When the operator lifts the presser foot, six thread tensions must open together. Your part turns with the lifter shaft and pushes up six pins, one under each tension.

Work from the shaft's axis. The shaft is 7.94 mm thick and turns 9 degrees. It has a flat on top, 3.57 mm above the axis, with three M3 tapped holes 63.5 mm apart. The pins are upright, 2 mm thick and 31.75 mm apart, in a row 16 mm in front of the axis. Each screw lies midway between two pins: the first and second, third and fourth, fifth and sixth. The flat ends 5.7 mm beyond the first and last pins. The pins rest on your part by their own weight and must rise at least 2.5 mm. Allow 10 N on each. The front must tip upward, and there are 25 mm free in front of the axis. Yearly need: 300.

A flat strip screwed to the shaft's flat lifts all six pins at once. I laser-cut it from 1.9 mm DC01 sheet and blacken it; no bend is needed.

It is 168.75 mm long, which is five pin pitches plus 5 mm beyond each end pin. It is 24 mm wide and reaches 19.5 mm in front of the axis. Tipped 9 degrees, its front edge still stands 18.4 mm out, and the pins' far sides are at 17 mm, so they can't drop off. At that angle the strip raises the pins about 2.8 mm.

Six pins at 10 N, 14.3 mm from the edge of the flat, make 0.86 N·m. Across the strip, less its three screw holes, that is about 9 MPa, so thin sheet is strong enough. Behind the axis the strip runs on 4.5 mm to surround the screw holes.

CAD program (OpenSCAD, mm):

```openscad
// Release bar. It tips with the lifter shaft and lifts the pins that open the thread tensions.
//
// The shaft's axis runs along x at y = 76, z = 250; the front is toward -y.

$fn = 96;

SHEET = 1.9;  // stock plate
ROD = 7.938;  // 5/16 inch shafting, which runs in 8 mm bores
TENSION_Y = 60;
TENSION_PITCH = 31.75;
TENSIONS = [for (i = [0 : 5]) -292 + TENSION_PITCH * i];
LIFTER = [76, 250];
RELEASE_X = [TENSIONS[0] - 5, TENSIONS[5] + 5];
FLAT = 0.4;
RELEASE_Z = LIFTER[1] + ROD / 2 - FLAT;
RELEASE_Y = [TENSION_Y - 3.5, LIFTER[0] + 4.5];
SCREWS = [for (i = [0 : 2 : 5]) [TENSIONS[i] + TENSION_PITCH / 2, LIFTER[0]]];
CLEARANCE = 3.4;
CORNER = 2;

translate([0, 0, RELEASE_Z])
    linear_extrude(SHEET)
        difference() {
            translate([RELEASE_X[0], RELEASE_Y[0]])
                offset(r = CORNER)
                    offset(delta = -CORNER)
                        square([RELEASE_X[1] - RELEASE_X[0], RELEASE_Y[1] - RELEASE_Y[0]]);
            for (p = SCREWS)
                translate(p)
                    circle(d = CLEARANCE);
        }
```
